A folded solar wing's tip rests on this part through launch, tied down by a 0.8 mm cord that is later melted. Measure from the nose plate's inner face and from the seat, which faces outward. The cord comes in square to the seat, 30 mm from the plate. It must leave parallel to the seat, 12.5 mm below it, toward a plunger that pulls with 235 N. The plunger's head has 7.2 mm flats and a collar 12 mm high, may reach 15 mm from the plate, and must not turn. On the way the cord must press with at least 90 N on each of two ceramic rods, 2.5 mm thick and 4 mm apart, on a 1 mm board with two M2 screws 13 mm apart. The plate's rim has an 18.2 mm gap, and two M2.5 screws come through 10 mm apart, 3.5 below the seat. The wing's aluminium foot adds 100 N at launch. Eight a year.

The cord turns 90 degrees in all. If each rod takes 25, each is pressed with about 2 x 235 x sin 12.5° = 102 N, and the remaining 40 are left to the entry hole. So the board lies on a ramp of 25 degrees, and the 3 mm hole has an inner mouth rounded to R2 that does not cut the cord.

The body is 18 mm wide to fit the rim's gap and narrows to a nose of 5 mm radius round the hole. It is 6 mm thick there and deepens along the ramp to 14 mm at the plate. With 100 N at 30 mm, the two screws together hold 100 x 30/10.5 = 286 N.

A slot 7.6 mm wide and 16.5 long, starting 6 mm below the seat, guides the plunger's flats and clears its collar.

Phosphor bronze does not weld itself to the aluminium foot in vacuum and is unharmed by the hot rods. Seat and outline are milled first, then slot and mouth; the ramp is cut on an angle plate.

The part in build123d (millimetres):

```python
"""Release holder. Seat of the stowed wing's tip. Its ramp backs the burn heaters, and its slot keeps the anchor from turning."""

import math
from dataclasses import dataclass
from build123d import *

SECTION = 226.3
HALF = SECTION / 2
LENGTH = 350
SET_BACK = 0.5
SKIN = HALF - SET_BACK
WEB = 3
NOSE_X = -LENGTH
HINGE_X = -1
LINE_AT = 316
CORD = 0.8
HOLDER_X = NOSE_X + WEB
HOLDER_W, HOLDER_T, HOLDER_FOOT, HOLDER_NOSE = 18, 6, 14, 5
HOLDER_LINE = HINGE_X - LINE_AT - HOLDER_X
HOLDER_SCREW = (5, 3.5)  # across, deep
HOLDER_SLOT = (16.5, 7.6, 2.6)  # for the anchor: length, width, corner
FAIRLEAD_BORE, FAIRLEAD_R = 3, 2
RELEASE_BOARD = (18, 34, 1)
RELEASE_HOLES = [(-2.5, 6.5), (-2.5, -6.5)]
BURN_AT = (3, 7)
BURN_HEATER = (2.5, 6)
BURN_X, BURN_WRAP = 19.5, 25  # the first heater, from the holder's foot; the slope of the board's ramp
TENSION_DEPTH = 12.5
PITCH = {2: 0.4, 2.5: 0.45, 3: 0.5, 4: 0.7, 5: 0.8, 6: 1}
DOWN = (0, 0, -1)
LOW = (Align.CENTER, Align.CENTER, Align.MIN)


@dataclass(frozen=True)
class Holes:
    """Equal holes. places: (mouth, direction) of each; d and depth are the drill's, or the reamer's."""

    places: list
    d: float
    depth: float
    blind: bool = False
    tap: float = 0
    pitch: float = 0
    thread: float = 0
    sink: float = 0
    seat: tuple = ()
    ream: bool = False


def on_face(z, along, points):
    return [((x, y, z), along) for x, y in points]


def tapped_blind(places, m, grip, depth=None):
    """The thread runs two pitches past the screw's tip, and the drill two more."""
    return Holes(places, m - PITCH[m], depth or grip + 4 * PITCH[m], True, m, PITCH[m], grip + 2 * PITCH[m])


def drill(*sets):
    """Cuts sets of holes into the part that is being built."""
    for holes in sets:
        r = holes.d / 2
        with Locations(*[Plane(origin=at, z_dir=way) for at, way in holes.places]):
            Cylinder(r, holes.depth, align=LOW, mode=Mode.SUBTRACT)
            if holes.blind:
                with Locations((0, 0, holes.depth)):
                    Cone(r, 0, r / math.tan(math.radians(59)), align=LOW, mode=Mode.SUBTRACT)
            if holes.tap:
                Cylinder(holes.tap / 2, holes.thread, align=LOW, mode=Mode.SUBTRACT)
            if holes.sink:
                Cone(holes.sink / 2, r, holes.sink / 2 - r, align=LOW, mode=Mode.SUBTRACT)
            if holes.seat:
                Cylinder(holes.seat[0] / 2, holes.seat[1], align=LOW, mode=Mode.SUBTRACT)


HOLDER_SCREWS = [(s * HOLDER_SCREW[0], SKIN - HOLDER_SCREW[1]) for s in (1, -1)]
RAMP = Pos(BURN_X, 0, (BURN_HEATER[0] + CORD) / 2 - TENSION_DEPTH) * Rot(180, BURN_WRAP, 0) * Pos(-BURN_AT[0], 0, -RELEASE_BOARD[2] - BURN_HEATER[0] / 2)  # the board's place on the holder
RAMP_FROM, RAMP_TO = (RAMP.position.X - (depth + RAMP.position.Z) / math.tan(math.radians(BURN_WRAP)) for depth in (HOLDER_FOOT, HOLDER_T))
HOLDER_HOLES = [
    Holes(on_face(0, DOWN, [(HOLDER_LINE, 0)]), FAIRLEAD_BORE, HOLDER_T, sink=5),
    tapped_blind([(tuple((RAMP * Pos(at)).position), tuple(-Plane(RAMP).z_dir)) for at in RELEASE_HOLES], 2, 4),
    tapped_blind([((0, u, r - SKIN), (1, 0, 0)) for u, r in HOLDER_SCREWS], 2.5, 5),
]

shoulder = HOLDER_LINE - HOLDER_NOSE
with BuildPart() as holder:
    with BuildSketch():
        Polygon((0, -HOLDER_W / 2), (shoulder, -HOLDER_W / 2), (HOLDER_LINE, -HOLDER_NOSE), (HOLDER_LINE, HOLDER_NOSE), (shoulder, HOLDER_W / 2), (0, HOLDER_W / 2), align=None)
        with Locations((HOLDER_LINE, 0)):
            Circle(HOLDER_NOSE)
            Circle(FAIRLEAD_BORE / 2, mode=Mode.SUBTRACT)
    extrude(amount=-HOLDER_T)
    fillet(holder.edges().group_by(Axis.Z)[0].filter_by(GeomType.CIRCLE).sort_by(SortBy.RADIUS)[0], FAIRLEAD_R)
    with BuildSketch(Plane.XZ):
        Polygon((0, -HOLDER_FOOT), (RAMP_FROM, -HOLDER_FOOT), (RAMP_TO, -HOLDER_T), (0, -HOLDER_T), align=None)
    extrude(amount=HOLDER_W / 2, both=True)
    with BuildSketch(Plane.XY.offset(-HOLDER_T)):
        RectangleRounded(2 * HOLDER_SLOT[0], *HOLDER_SLOT[1:])
    extrude(amount=-HOLDER_FOOT, mode=Mode.SUBTRACT)
    drill(*HOLDER_HOLES)

result = holder.part
```
